We need the wheel that turns a micro servo's horn. z 0 is its underside; x points to its driver.

Driver: 9 teeth, module 0.4, 25°, shift 0.4, tip 4.62 mm, 6.6 mm away, z -0.2 to 3.8; reduce it 23:9. Below, a 1.5 mm steel shaft enters to z 4, with a flat 0.5 mm from its axis toward -x, and must turn with the gear. Another gear turns freely on that shaft; its top, 4.06 mm across, ends at z 0 and carries the wheel. Above, a 5.23 mm bearing spans z 5.5 to 7.0. The horn has a 25-tooth socket, 4.9 over 4.4 mm, from z 7.4 to 10.4; a 2 mm thread-cutting screw holds it and enters 4.9 mm.

Travel ends 90° either side of neutral, at fixed shoulders between radii 3.1 and 6 and z 4.05 and 5.5, their faces 1 mm past those radial lines. The side walls are 5.4 mm away.

Stall is 0.294 N m: 62 N at the teeth. Damp, 50 °C. 200,000 yearly.

Teeth, journal, stop and spline all carry the full torque, so I mould them as one piece. The glass-filled PBT suits the mating teeth's load and doesn't swell in the damp.

The 5.17 mm journal has 0.06 mm of play. The spline is smaller at 4.9 mm, so the gear passes up through the bearing. A 6 mm shoulder at z 5.3 takes the thrust, with 0.2 mm of end play.

The driver sits on +x, so at ±90° the teeth on -x never mesh. The stop lug stands there, 2 mm wide and out to radius 5.25. It overlaps a shoulder by 2.05 × 1.25 mm, which makes 28 MPa at stall.

The shaft's seat is D-shaped and 0.015 mm tight, so it turns without play. Above it, 0.9 mm of solid separates it from the screw's 1.6 mm pilot. Four pockets from below, 2.5 mm deep, thin out the hub. The gate has a well opposite the lug, so the melt's fronts meet at teeth that carry no load. Their seam also runs through the lug, which takes 71 N at stall, 0.875 mm above its 2 × 2.15 mm foot: 43 MPa of bending and 17 MPa of shear. That holds even at half the material's strength, which is about 100 MPa at 50 °C.

The model, in build123d:

```python
"""Output gear."""

import math
from collections import namedtuple
from build123d import *

WALL = 1
LEAD_IN = 0.3
FIT = 0.05
Z_ROOF = 29.4
JOURNAL_D = 5.17
Z_FLOOR = 18.2
SEAT_H = 0.2
Mesh = namedtuple("Mesh", "module pinion wheel pressure_angle shift centres pinion_tip wheel_tip face backlash")
MESHES = [
    Mesh(0.2, 10, 24, 20, 0.45, 3.4, 2.56, 5.08, 1.1, 0.03),
    Mesh(0.2, 12, 46, 25, 0.35, 5.8, 2.92, 9.56, 0.8, 0.03),
    Mesh(0.35, 9, 28, 25, 0.4, 6.6, 4.06, 10.5, 1.2, 0.03),
    Mesh(0.35, 9, 28, 25, 0.4, 6.6, 4.06, 10.5, 1.9, 0.02),
    Mesh(0.4, 9, 23, 25, 0.4, 6.6, 4.62, 10.2, 3.8, 0.02),
]
TIP_CLEARANCE, ROOT_ROUND = 0.2, 0.25  # in modules
WHEEL_GAP = 0.2
GEAR_H = {k: MESHES[k - 1].face + WHEEL_GAP + MESHES[k].face + (WHEEL_GAP if k in (2, 3) else 0) for k in (1, 2, 3, 4)}
Z_GEAR_1 = Z_GEAR_2 = Z_FLOOR + SEAT_H
Z_GEAR_3 = Z_GEAR_2 + MESHES[1].face + WHEEL_GAP
Z_OUTPUT = Z_GEAR_3 + GEAR_H[3]
END_PLAY = 0.2
THRUST_D = 6
LUG_W, LUG_R = 2, 5.25
SPLINE_TEETH, SPLINE_D, SPLINE_ROOT_D, SPLINE_L, Z_SPLINE_TIP = 25, 4.9, 4.4, 3, 33.3  # 25T mini servo spline
CORING_D, CORING_W, CORING_DEPTH = 4.9, 1.1, 2.5
GATE_WELL_D, GATE_WELL_DEPTH = 1.4, 0.5
SHAFT_D = 1.5
SHAFT_FLAT = 0.5
SHAFT_FLAT_L = 4
GEAR_PRESS = 0.015
HORN_PILOT_D = 1.6
HORN_PILOT_DEPTH = 5.5
BOTTOM = (Align.CENTER, Align.CENTER, Align.MIN)
TOP = (Align.CENTER, Align.CENTER, Align.MAX)
FROM_X = (Align.MIN, Align.CENTER)


def level(z):
    return Plane.XY.offset(z)


def shaft_section(press=0):
    """The output shaft's end, with its one flat toward -X, or a seat that is tighter by press."""
    with BuildSketch() as plan:
        Circle((SHAFT_D - press) / 2)
        with Locations((press / 2 - SHAFT_FLAT, 0)):
            Rectangle(SHAFT_D, SHAFT_D, align=FROM_X, mode=Mode.INTERSECT)
    return plan.sketch


def polar(radius, angle):
    return (radius * math.cos(angle), radius * math.sin(angle))


def involute(angle):
    return math.tan(angle) - angle


def involute_teeth(mesh, count, shift, tip_d, mate_tip_d):
    """A spur gear's outline, with a tooth on +X."""
    module, alpha = mesh.module, math.radians(mesh.pressure_angle)
    base, root, tip = module * count / 2 * math.cos(alpha), mesh.centres - mate_tip_d / 2 - TIP_CLEARANCE * module, tip_d / 2
    at_base = (math.pi / 2 + 2 * shift * math.tan(alpha) - mesh.backlash / module / 2) / count + involute(alpha)

    def half(radius):
        return at_base - involute(math.acos(min(base / radius, 1)))

    foot = root + ROOT_ROUND * module
    radii = [foot + (tip - foot) * k / 4 for k in range(5)]
    step = 2 * math.pi / count
    with BuildLine() as tooth:
        Spline([polar(r, -half(r)) for r in radii])
        ThreePointArc(polar(tip, -half(tip)), (tip, 0), polar(tip, half(tip)))
        Spline([polar(r, half(r)) for r in reversed(radii)])
        ThreePointArc(polar(foot, half(foot)), polar(root, step / 2), polar(foot, step - half(foot)))
    with BuildSketch() as gear:
        make_face([edge.rotate(Axis.Z, 360 * k / count) for k in range(count) for edge in tooth.edges()])
    return gear.sketch


def wheel_teeth(mesh):
    alpha, teeth = math.radians(mesh.pressure_angle), mesh.pinion + mesh.wheel
    working = math.acos(mesh.module * teeth / 2 * math.cos(alpha) / mesh.centres)
    shifts = (involute(working) - involute(alpha)) * teeth / (2 * math.tan(alpha))
    return involute_teeth(mesh, mesh.wheel, shifts - mesh.shift, mesh.wheel_tip, mesh.pinion_tip)


def serration(grow=0):
    """The output spline's outline."""
    step = 2 * math.pi / SPLINE_TEETH
    corners = ((-0.4, SPLINE_ROOT_D), (-0.1, SPLINE_D), (0.1, SPLINE_D), (0.4, SPLINE_ROOT_D))
    with BuildSketch() as spline:
        Polygon(*[polar(d / 2 + grow, (k + part) * step) for k in range(SPLINE_TEETH) for part, d in corners], align=None)
    return spline.sketch


def mouth(d, size=LEAD_IN, up=True):
    """The cone that cuts a lead-in at a hole's mouth, which lies on z = 0 and opens up or down."""
    with BuildPart() as cone:
        if up:
            Cone(d / 2, d / 2 + size, size, align=TOP)
        else:
            Cone(d / 2 + size, d / 2, size, align=BOTTOM)
    return cone.part


def edge_break(d, size, up=True):
    """The ring that chamfers the ends of teeth with tips of diameter d, which lie on z = 0 and face up or down."""
    fall = -2 * size if up else 2 * size
    with BuildPart() as ring:
        with BuildSketch(Plane.XZ):
            Polygon((d / 2 - size, 0), (d / 2 + size, fall), (d / 2 + size, 0), align=None)
        revolve(axis=Axis.Z)
    return ring.part


face, shoulder, tip = MESHES[4].face, Z_ROOF - WALL - END_PLAY - Z_OUTPUT, Z_SPLINE_TIP - Z_OUTPUT
wheel, spline, key = wheel_teeth(MESHES[4]), serration(), shaft_section(GEAR_PRESS)
with BuildPart() as gear:
    extrude(wheel, face, dir=(0, 0, 1))
    # Thrust shoulder, journal and spline
    with BuildSketch(Plane.XZ):
        neck = tip - SPLINE_L
        Polygon((0, face), (THRUST_D / 2, face), (THRUST_D / 2, shoulder), (JOURNAL_D / 2, shoulder), (JOURNAL_D / 2, neck - LEAD_IN - END_PLAY / 2),
                (SPLINE_D / 2 + FIT / 2, neck - END_PLAY / 2), (0, neck - END_PLAY / 2), align=None)
    revolve(axis=Axis.Z)
    extrude(level(neck - END_PLAY / 2) * spline, SPLINE_L + END_PLAY / 2, dir=(0, 0, 1))
    with Locations((0, 0, tip)):
        add(edge_break(SPLINE_D, LEAD_IN), mode=Mode.SUBTRACT)
    # Stop lug, which stands on teeth that never come into mesh
    with BuildSketch():
        Circle(LUG_R)
        Rectangle(LUG_R + 1, LUG_W, align=(Align.MAX, Align.CENTER), mode=Mode.INTERSECT)
    extrude(amount=shoulder)
    # Cored pockets between hub and rim
    with BuildSketch():
        with BuildLine(mode=Mode.PRIVATE) as middle:
            CenterArc((0, 0), CORING_D / 2, -10, 20)
        with PolarLocations(0, 4, start_angle=45):
            SlotArc(middle.line.edge(), CORING_W)
    extrude(amount=CORING_DEPTH, mode=Mode.SUBTRACT)
    # Well for the gate's scar, on the spoke opposite the lug
    with Locations((CORING_D / 2, 0)):
        Cylinder(GATE_WELL_D / 2, GATE_WELL_DEPTH, align=BOTTOM, mode=Mode.SUBTRACT)
    # Keyed seat for the shaft, and the horn screw's pilot
    extrude(key, SHAFT_FLAT_L, dir=(0, 0, 1), mode=Mode.SUBTRACT)
    add(mouth(2 * SHAFT_FLAT - FIT, SHAFT_D / 2 - SHAFT_FLAT + LEAD_IN, up=False), mode=Mode.SUBTRACT)
    with Locations((0, 0, tip)):
        Cylinder(HORN_PILOT_D / 2, HORN_PILOT_DEPTH, align=TOP, mode=Mode.SUBTRACT)
        add(mouth(HORN_PILOT_D), mode=Mode.SUBTRACT)

result = gear.part
```
